This case holds a worm above its wheel, in an oil bath. Datum: middle of the base; x along the worm, y along the output shaft, z up.

- Worm axis: z 139.5. Its bearing cups, 62 x 12 and 52 x 13, must slide; their backs lie at x -64 and +63.5, the rear one against a 0.5 shim. End pieces with 9 mm spigots in the same bores bolt on at x ±73, by M8 screws: front y ±33.8, rear y ±28; 19.5 and 25 above and below the axis.
- Output axis: z 76. The wheel, 106.5 x 20, enters from the side. Covers 141 across seat at y ±50 on 0.5 shims, with 107.9 spigots and six M8 on a 126 circle, two level with the shaft.
- Frame, above or below: four M10 at x ±57.5, y ±31.5. The top also has two M8 at x ±54, y 0.

Thrust reaches 1.6 kN along the worm; a cover passes on up to 5.5 kN sideways. Oil stands at z 123, near 100 °C, and must be filled, vented and drained. Yearly need: 2,000.

Two crossed pairs of bores, an oil room and 2,000 a year call for a cored sand casting in grey iron, milled, bored and tapped, then painted.

The box is 146 x 94 x 186 with 9 mm walls. Round pads rise 3 mm to meet the covers, so only they need facing at the sides. Their 108 bores let the 106.5 wheel in. The end walls thicken to over 20 mm round the worm, to support both cups over their full width; those bores have 0.01 of play, so that the cups slide.

Inside, twelve bosses take the cover bolts and four solid feet the lower M10 threads. All these holes are blind, so oil cannot follow the threads. Each bore opens with a 30 degree lead-in for an O-ring.

The breather port sits high on one side, at z 170.5, behind a baffle hung from the roof that shields it from the worm's spray. The drain is at z 22 in the front.

CAD program (FreeCAD, mm):

```python
"""Housing."""

import FreeCAD as App
import Part
from FreeCAD import Vector
from math import cos, radians, sin, tan


def plane(origin, x_axis, normal):
    """The placement of a face's own axes."""
    x, z = Vector(*x_axis), Vector(*normal)
    return App.Placement(Vector(*origin), App.Rotation(x, z.cross(x), z, "ZXY"))


CENTRES = 63.5  # more than the two pitch radii: the wheel's teeth are shifted outward, so they have no undercut
LENGTH, WIDTH, HEIGHT, EDGE, OUTPUT_Z = 146, 94, 186, 1.5, 76
PAD_D, PAD_H, PAD_FOOT_D, PAD_BLEND = 142, 3, 144, 3
END, SIDE, WORM_Z = LENGTH / 2, WIDTH / 2, OUTPUT_Z + CENTRES
PAD = SIDE + PAD_H
MOUNT_X, MOUNT_Y, MIDDLE_X = 57.5, 31.5, 54
WALL = 9
BOSS_D = 17
BOSS_Y = 29
SUMP_Y = 21
FOOT = 28
FRONT_WALL, REAR_WALL, ROOF_X = (-51, 104), (49, 109), 45  # the bearing walls' inner corners, below (x, z) and at the roof
COVER_BORE, FRONT_BORE, REAR_BORE, LEAD_IN = 108, 62, 52, 1.5
SEAT_PLAY = 0.01  # H7, so that the worm's cups slide as their shim is set
BAFFLE_W, BAFFLE_T, BAFFLE_Y, BAFFLE_H = 36, 5, -26.5, 26  # keeps the worm's spray off the breather
BOLT_TAP, TOP_TAP, MIDDLE_TAP, FOOT_TAP = (8, 14), (10, 12.5), (8, 9), (10, 16)  # thread and depth
PORT_D, PORT_DEPTH, VENT_Z, DRAIN_Z = 16.66, 12, 170.5, 22  # parallel G 3/8 ports, for taper plugs with thread sealant
PITCH = {8: 1.25, 10: 1.5, PORT_D: 1.337}
TAP_DRILL = {8: 6.8, 10: 8.5, PORT_D: 15.25}
FLANGE_PCD = 78
FLANGE_SCREW_ANGLE = 30
COVER_PCD = 126
COVER_BOLTS = 6
CAP_BOLT_Y = 28
CAP_BOLT_Z = 25
NEAR_PAD = plane((0, -PAD, OUTPUT_Z), (1, 0, 0), (0, -1, 0))
FAR_PAD = plane((0, PAD, OUTPUT_Z), (-1, 0, 0), (0, 1, 0))
FRONT_FACE = plane((-END, 0, WORM_Z), (0, -1, 0), (-1, 0, 0))
REAR_FACE = plane((END, 0, WORM_Z), (0, 1, 0), (1, 0, 0))
TOP_FACE = plane((0, 0, HEIGHT), (1, 0, 0), (0, 0, 1))
BOTTOM_FACE = plane((0, 0, 0), (1, 0, 0), (0, 0, -1))
VENT_PORT = plane((0, -SIDE, VENT_Z), (1, 0, 0), (0, -1, 0))
DRAIN_PORT = plane((-END, 0, DRAIN_Z), (0, -1, 0), (-1, 0, 0))


def polar(r, angle):
    return r * cos(radians(angle)), r * sin(radians(angle))


def corners(x, y):
    return [(x, y), (-x, y), (-x, -y), (x, -y)]


CENTRE = [(0, 0)]
COVER_HOLES = [polar(COVER_PCD / 2, 360 * k / COVER_BOLTS) for k in range(COVER_BOLTS)]
FLANGE_HOLES = corners(*polar(FLANGE_PCD / 2, FLANGE_SCREW_ANGLE))
CAP_HOLES = corners(CAP_BOLT_Y, CAP_BOLT_Z)
MOUNT_HOLES = corners(MOUNT_X, MOUNT_Y)
MIDDLE_HOLES = [(-MIDDLE_X, 0), (MIDDLE_X, 0)]
COVER_DEPTH, SEAT_DEPTH = PAD_H + WALL + 1, END - ROOF_X + 1
BORES = [(NEAR_PAD, COVER_BORE, COVER_DEPTH), (FAR_PAD, COVER_BORE, COVER_DEPTH),
         (FRONT_FACE, FRONT_BORE + SEAT_PLAY, SEAT_DEPTH), (REAR_FACE, REAR_BORE + SEAT_PLAY, SEAT_DEPTH)]


def placed(solid, face, points):
    """Copies of a solid at points on a face, its z axis along the face's normal."""
    copies = []
    for x, y in points:
        copy = solid.copy()
        copy.Placement = face * App.Placement(Vector(x, y, 0), App.Rotation())
        copies.append(copy)
    return copies


def polygon_face(points):
    return Part.Face(Part.makePolygon(points + points[:1]))


def turned(*points):
    """A solid of revolution about z, from its half section's corners as (diameter, z); a third number rounds the corner."""
    face = polygon_face([Vector(d / 2, 0, z) for d, z, *_ in points])
    solid = face.revolve(Vector(0, 0, 0), Vector(0, 0, 1), 360)
    for d, z, radius in (p for p in points if len(p) == 3):
        corner = Vector(d / 2, 0, z)
        rim = [e for e in solid.Edges if e.isClosed() and e.Vertexes[0].Point.isEqual(corner, 1e-5)]
        solid = solid.makeFillet(radius, rim)
    return solid


def drill_depth(d, depth):
    return depth + 2 * PITCH[d]


def drill_point(d):
    return d / 2 * tan(radians(20))


def tapped_hole(d, depth):
    """A blind tapped hole that runs down from z = 0."""
    core, floor = TAP_DRILL[d], -drill_depth(d, depth)
    return turned((0, 0), (d, 0), (d, -depth), (core, -depth), (core, floor), (0, floor - drill_point(core)))


def seat_mouth(bore):
    """The radius at which a bore's 30 degree lead-in opens."""
    return bore / 2 + LEAD_IN * tan(radians(30))


def seat_bore(bore, depth):
    """A bore with its lead-in that runs down from z = 0."""
    return turned((0, 0), (2 * seat_mouth(bore), 0), (bore, -LEAD_IN), (bore, -depth), (0, -depth))


def runs_across(edge):
    return abs(edge.Vertexes[0].Y - edge.Vertexes[-1].Y) > 1e-4


def slab(points, half):
    """A rounded slab across the housing, from its outline's corners as (x, z)."""
    solid = polygon_face([Vector(x, -half, z) for x, z in points]).extrude(Vector(0, 2 * half, 0))
    solid = solid.makeFillet(6, [e for e in solid.Edges if runs_across(e)])
    return solid.makeFillet(4, [e for e in solid.Edges if not runs_across(e)])


def oil_room():
    """The cored inside of the housing, with four feet, twelve bolt bosses and the baffle left standing"""
    x, roof = END - WALL, HEIGHT - WALL
    upper = [(x, REAR_WALL[1] - 12), REAR_WALL, (ROOF_X, roof), (-ROOF_X, roof), FRONT_WALL, (-x, FRONT_WALL[1] - 8)]
    sump = [(-x, WALL), (x, WALL), (x, OUTPUT_Z), (-x, OUTPUT_Z)]
    between_feet = [(-x, WALL + FOOT), (FOOT - x, WALL), (x - FOOT, WALL), (x, WALL + FOOT)]
    room = slab(between_feet + upper, SIDE - WALL).fuse(slab(sump, SUMP_Y)).removeSplitter()

    tip, foot = BOSS_Y - PAD, 0.1 - PAD_H - WALL
    boss = turned((0, tip), (BOSS_D - 1, tip, 2), (BOSS_D, foot, 2.5), (BOSS_D + 6, foot), (BOSS_D + 6, 0), (0, 0))
    for face in (NEAR_PAD, FAR_PAD):
        room = room.cut(placed(boss, face, COVER_HOLES))

    straight = (BAFFLE_W - BAFFLE_T) / 2
    near, far = BAFFLE_Y - BAFFLE_T / 2, BAFFLE_Y + BAFFLE_T / 2
    a, b = Vector(-straight, near, roof), Vector(straight, near, roof)
    c, d = Vector(straight, far, roof), Vector(-straight, far, roof)
    outline = Part.Wire([
        Part.LineSegment(a, b).toShape(),
        Part.Arc(b, Vector(BAFFLE_W / 2, BAFFLE_Y, roof), c).toShape(),
        Part.LineSegment(c, d).toShape(),
        Part.Arc(d, Vector(-BAFFLE_W / 2, BAFFLE_Y, roof), a).toShape(),
    ])
    baffle = Part.Face(outline).extrude(Vector(0, 0, -BAFFLE_H))
    baffle_root = App.BoundBox(
        -BAFFLE_W / 2 - 1, BAFFLE_Y - BAFFLE_T / 2 - 1, roof - 1,
        BAFFLE_W / 2 + 1, BAFFLE_Y + BAFFLE_T / 2 + 1, roof + 1,
    )
    room = room.cut(baffle).removeSplitter()
    return room.makeFillet(2.5, [e for e in room.Edges if baffle_root.isInside(e.CenterOfMass)])


def pad():
    """A cover's round pad, blended into the housing's side."""
    outside = PAD_FOOT_D + 2 * PAD_BLEND
    return turned((0, 0), (PAD_D, 0), (PAD_FOOT_D, -PAD_H, PAD_BLEND),
                  (outside, -PAD_H), (outside, -WALL), (0, -WALL))


def edge_cutter(x, y):
    """A square bar on a corner of the housing, which bevels its upright edge."""
    points = [Vector(x + EDGE, y, 0), Vector(x, y + EDGE, 0), Vector(x - EDGE, y, 0), Vector(x, y - EDGE, 0)]
    return polygon_face(points).extrude(Vector(0, 0, HEIGHT))


housing = Part.makeBox(LENGTH, WIDTH, HEIGHT, Vector(-END, -SIDE, 0))
for face in (NEAR_PAD, FAR_PAD):
    housing = housing.fuse(placed(pad(), face, CENTRE))
housing = housing.removeSplitter()
housing = housing.common(Part.makeBox(LENGTH, 2 * PAD, HEIGHT, Vector(-END, -PAD, 0)))
housing = housing.cut([edge_cutter(x, y) for x, y in corners(END, SIDE)])
housing = housing.cut(oil_room())

for face, bore, depth in BORES:
    housing = housing.cut(placed(seat_bore(bore, depth), face, CENTRE))

for face, holes, tap in ((NEAR_PAD, COVER_HOLES, BOLT_TAP), (FAR_PAD, COVER_HOLES, BOLT_TAP),
                         (FRONT_FACE, FLANGE_HOLES, BOLT_TAP), (REAR_FACE, CAP_HOLES, BOLT_TAP),
                         (TOP_FACE, MOUNT_HOLES, TOP_TAP), (TOP_FACE, MIDDLE_HOLES, MIDDLE_TAP),
                         (BOTTOM_FACE, MOUNT_HOLES, FOOT_TAP),
                         (VENT_PORT, CENTRE, (PORT_D, PORT_DEPTH)), (DRAIN_PORT, CENTRE, (PORT_D, PORT_DEPTH))):
    housing = housing.cut(placed(tapped_hole(*tap), face, holes))

result = housing.removeSplitter()
Part.show(result)
```
